- Seal the cap of a robot joint against dust and splashes (IP54). Fitters open it for service.
- Sealing plane: tilted 8° from square to the joint's axis. Positions are in this plane, from where the axis meets it, x toward the arm's branch.
- Housing rim: outside 212 mm wide and 240 long, round toward the branch and drawn out on the far side; wall 5 mm.
- The cap has a raised land that reaches into the opening, 6 mm inside the rim's outer edge. Round each screw it is cut away to a radius of 9 mm.
- Four M4 screws at x = 69.6 and −95.9, y = ±68.9, in round bosses of Ø14.
- On each screw a steel washer, Ø8 and 1 mm thick, sets the gap. The washers must not fall out while the cap is fitted.
- 800 a year.

The washers fix the gap at 1 mm, so the sheet must be thicker. At 1.2 mm it is squeezed by 17 %, however hard the screws are tightened. But common rubber sheet of this thickness can be 0.2 mm thinner, and would then not be squeezed at all. It must be ordered to 1.2 ± 0.1 mm, which keeps the squeeze between 9 and 23 %.

The ring follows the rim. I cut its outer edge 0.3 mm inside the skin and its inner edge 0.4 mm off the cap's land, which gives the squeezed rubber some room to spread. That leaves a band 5.3 mm wide.

Round each screw it widens to a pad of Ø15.4, which covers the boss. The hole there is Ø7.4, which is 0.6 mm under the washer. Die-cut rubber varies by about ±0.25 mm, so with a hole only 0.2 mm under, some would let their washer fall out. Even when this one is cut at Ø7.65, the rubber grips the washer. Gasket and washers then go on as one piece. Where pads meet the ring, the inner corners are rounded to 2 mm, so that they don't tear.

The part is flat although its plane is tilted, so it can be die-cut from EPDM sheet with one simple tool.

The part in CadQuery (millimetres):

```python
"""Large gasket."""

import math
import cadquery as cq

# Housing
radius = 106
bulge = 26  # the side away from the branch is drawn out by this much
wall = 5
# Cap
cap_screw_inset = 8.5
spacer = 8  # washers in the gasket, on which the cap's screws draw up
MOUTH_ANGLE = 8
GASKET_SHEET = 1.2  # as cut
LAND_PLAY = 1

land_radius = radius - wall - LAND_PLAY
stretch = 1 / math.cos(math.radians(MOUTH_ANGLE))
middle = -bulge * stretch / 2


def polar(radius, degrees):
    return radius * math.cos(math.radians(degrees)), radius * math.sin(math.radians(degrees))


def on_mouth(x, y):
    """Where a line parallel to the axis meets the oblique plane, in that plane."""
    return x * stretch, y


def oval(radius):
    """The housing's outline at that radius; on an oblique plane it is longer."""
    return (
        cq.Workplane("XY", origin=(middle, 0, 0))
        .slot2D((2 * radius + bulge) * stretch, 2 * radius)
        .extrude(GASKET_SHEET)
    )


x, y = polar(radius - cap_screw_inset, 45)
cap_holes = [on_mouth(*p) for p in [(x, y), (-x - bulge, y), (-x - bulge, -y), (x, -y)]]

eyes = (
    cq.Workplane("XY")
    .pushPoints([cap_holes[0], cap_holes[3]])
    .circle(cap_screw_inset - 0.8)
    .extrude(GASKET_SHEET)
    .mirror("YZ", (middle, 0, 0), union=True)
)

result = (
    oval(radius - 0.3)
    .cut(oval(land_radius + 0.4))
    .union(eyes)
    .edges("|Z")
    .filter(lambda e: radius / 3 < abs(e.Center().y) < land_radius - 1)
    .fillet(2)
    .cut(
        cq.Workplane("XY")
        .pushPoints(cap_holes)
        .circle(spacer / 2 - 0.3)  # grips its washer, even when cut 0.25 too wide
        .extrude(GASKET_SHEET)
    )
)
```
